**Background:** The door of an outdoor charger is a pan of 1.5 mm steel. Each of its two hinge barrels is fixed inside the pan's edge, where the thin sheet needs help to carry it.

- Datum: the inner faces of skin and rim, which meet in a corner of 4.5 mm inner radius.
- Barrel: 12 mm in diameter and 24 mm long, parallel to the corner. Its axis is 15.5 mm from the skin and 6 mm from the rim.
- A fixed hinge eye of 5.5 mm radius stands on the same axis below the barrel. The door turns 115 degrees round it.
- A foam seal lies on the skin from 19.7 mm off the rim.
- The edge is straight for 79 mm above and below the barrel's middle.
- The seal's push loads each hinge with 125 N, square to the skin.
- Outdoor use. Make 4,000 a year.

The barrel touches the rim along a line of under 24 mm, and its 125 N acts 6 mm inside the rim. That bends the thin edge. I lay an angle into the corner, 130 mm long, which takes the load from the barrel and spreads it over more than five times its length.

The sheet is 2 mm S355. Two loose layers bend as the sum of their cubes, so the edge becomes (1.5³ + 2³) / 1.5³ = 3.4 times as stiff.

The leg on the rim is 11 mm and ends right at the barrel, where one weld joins both. Its nearest corner is 6.02 mm from the hinge's axis, so it swings past the fixed eye. The leg on the skin is 19 mm and stops 0.7 mm short of the seal.

The bend has an outer radius of 4.5 mm, as the door's corner has inside, so both legs lie flat. Laser cutting and one bend make it.

The model, in CadQuery:

```python
"""Hinge doubler. Spreads a hinge's load along the door's edge; the origin is the corner of skin and rim"""

import cadquery as cq

T = 1.5  # the door's sheet
DOOR_EDGE = 6
HINGE_DOUBLER, DOUBLER_T = (19, 11, 130), 2  # angle in the door's edge at each hinge: its legs on skin and rim, and its length

on_skin, on_rim, length = HINGE_DOUBLER
bend = DOOR_EDGE - T  # outer radius; both arcs of the bend end at this distance from the corner

doubler = (
    cq.Workplane("XY")
    .moveTo(0, on_rim)
    .lineTo(0, bend)
    .tangentArcPoint((bend, 0), relative=False)
    .lineTo(on_skin, 0)
    .lineTo(on_skin, DOUBLER_T)
    .lineTo(bend, DOUBLER_T)
    .tangentArcPoint((DOUBLER_T, bend), relative=False)
    .lineTo(DOUBLER_T, on_rim)
    .close()
    .extrude(length / 2, both=True)
)

result = doubler
```
